Each pole of a three-pole breaker has a handle, and a bar joins the three. Origin: the 2 mm axle and the pole's mid-plane. Angles are from the lever's centreline, positive toward ON.

- Bearing faces of the shell lie 4.85 mm either side of the mid-plane, on bosses that reach no more than 2.9 mm from the axle's centre. Round them the shell's floors lie 7.5 mm from the mid-plane.
- The nose's front is 7.4 mm from the axle. Its opening must stay closed at every position.
- Travel is 86 degrees between flat stops, which lie 1.6 mm off the lever's centreline in each end position, 7.3 to 11 mm from the axle.
- A link of 1.8 mm wire enters from above at radius 5.2 mm, 56 degrees, and reaches down to 1.8 mm above the mid-plane.
- A return spring's leg bears at radius 6.6 mm, -165 degrees, 5 mm below the mid-plane.
- The bar's channel is 2.86 mm wide and runs from 13.5 to 17 mm radius; a 1.5 mm rivet crosses it at 15.2.
- One handle may take 100 N at 18.5 mm radius.

Live parts lie behind. Make 1,500,000 a year.

Fingers touch this part and live metal lies behind it, so it is moulded in flame-retardant PA6-GF30.

The body is a drum 15 mm in diameter and 9.4 mm wide. Being round about the axle, it fills the nose's opening in every position. It is hollow from below, leaving a 3 mm web for the link's 1.95 mm hole and a boss round the axle's 2.15 mm bore; a solid drum would sink as it cools. A peg on the rim takes the return spring.

The lever is 3.2 mm thick, so its flats meet the stops squarely. It ends in a tenon 6 mm wide and 2.9 mm thick, 0.04 mm more than the bar's channel, so that the bar fits without play. A cross hole takes the rivet.

With 100 N at 18.5 mm radius, the tenon's root at 13.5 mm sees 100 x 5 / (6 x 2.9² / 6) = 59 N/mm². If a jammed mechanism holds the handle between its stops, the lever's root at the drum, at 7.5 mm, sees more: 100 x 11 / (9.4 x 3.2² / 6) = 69 N/mm². This material bears both.

CAD program (FreeCAD, mm):

```python
"""Handle."""

from math import cos, radians, sin, tan
import FreeCAD as App
import Part
from FreeCAD import Vector


def polar(r, angle):
    return r * cos(radians(angle)), r * sin(radians(angle))


DRAFT = 0.6
PLAY = 0.1
EYE_D = 2.15
HUB_R, HUB_Z, HUB_WEB, LEVER_T, LEVER_R = 7.5, 4.7, 1.7, 3.2, 13.5
TENON_L = 3.4
TENON_T = 2.9
TENON_W = 6
TIE_D = 1.5
CRANK = (5.2, 56)
HANDLE_PEG = (6.6, -165)
PEG_R = 0.9
LINK_EYE = 1.95


def box(x0, x1, y0, y1, z):
    """A rectangular wire at height z."""
    corners = [(x0, y0), (x1, y0), (x1, y1), (x0, y1), (x0, y0)]
    return Part.makePolygon([Vector(x, y, z) for x, y in corners])


def straight(at, radius, z0, z1):
    return Part.makeCylinder(radius, z1 - z0, Vector(at[0], at[1], z0))


def round_prism(radius, z0, z1):
    """Extrudes a disc from z0 to z1, narrowing by the draft."""
    height = abs(z1 - z0)
    direction = Vector(0, 0, 1 if z1 > z0 else -1)
    return Part.makeCone(radius, radius - height * tan(radians(DRAFT)), height, Vector(0, 0, z0), direction)


def box_prism(x0, x1, y0, y1, z0, z1):
    """Extrudes a rectangle from z0 to z1, narrowing by the draft."""
    inset = abs(z1 - z0) * tan(radians(DRAFT))
    start = box(x0, x1, y0, y1, z0)
    end = box(x0 + inset, x1 - inset, y0 + inset, y1 - inset, z1)
    return Part.makeLoft([start, end], True, True)


solids = []
for z in (-HUB_Z, HUB_Z):
    solids.append(round_prism(HUB_R, 0, z))
    solids.append(box_prism(HUB_R - 1, LEVER_R, -LEVER_T / 2, LEVER_T / 2, 0, z))
solids.append(Part.makeBox(TENON_L + 1, TENON_T, TENON_W, Vector(LEVER_R - 1, -TENON_T / 2, -TENON_W / 2)))
handle = solids[0].multiFuse(solids[1:]).removeSplitter()

handle = handle.cut(round_prism(HUB_R - 1.9, -HUB_Z, HUB_WEB))
handle = handle.fuse(round_prism(2.4, HUB_WEB, -HUB_Z))
handle = handle.fuse(straight(polar(*HANDLE_PEG), PEG_R - 0.06, -HUB_Z - 1.8, -HUB_Z))  # for the return spring
handle = handle.removeSplitter()
handle = handle.cut(straight(polar(*CRANK), LINK_EYE / 2, HUB_WEB, HUB_Z))
handle = handle.cut(straight((0, 0), EYE_D / 2, -HUB_Z - 1, HUB_Z + 1))
handle = handle.cut(straight((LEVER_R + TENON_L / 2, 0), TIE_D / 2 + PLAY / 2, -TENON_W, TENON_W))

result = handle.removeSplitter()
Part.show(result)
```
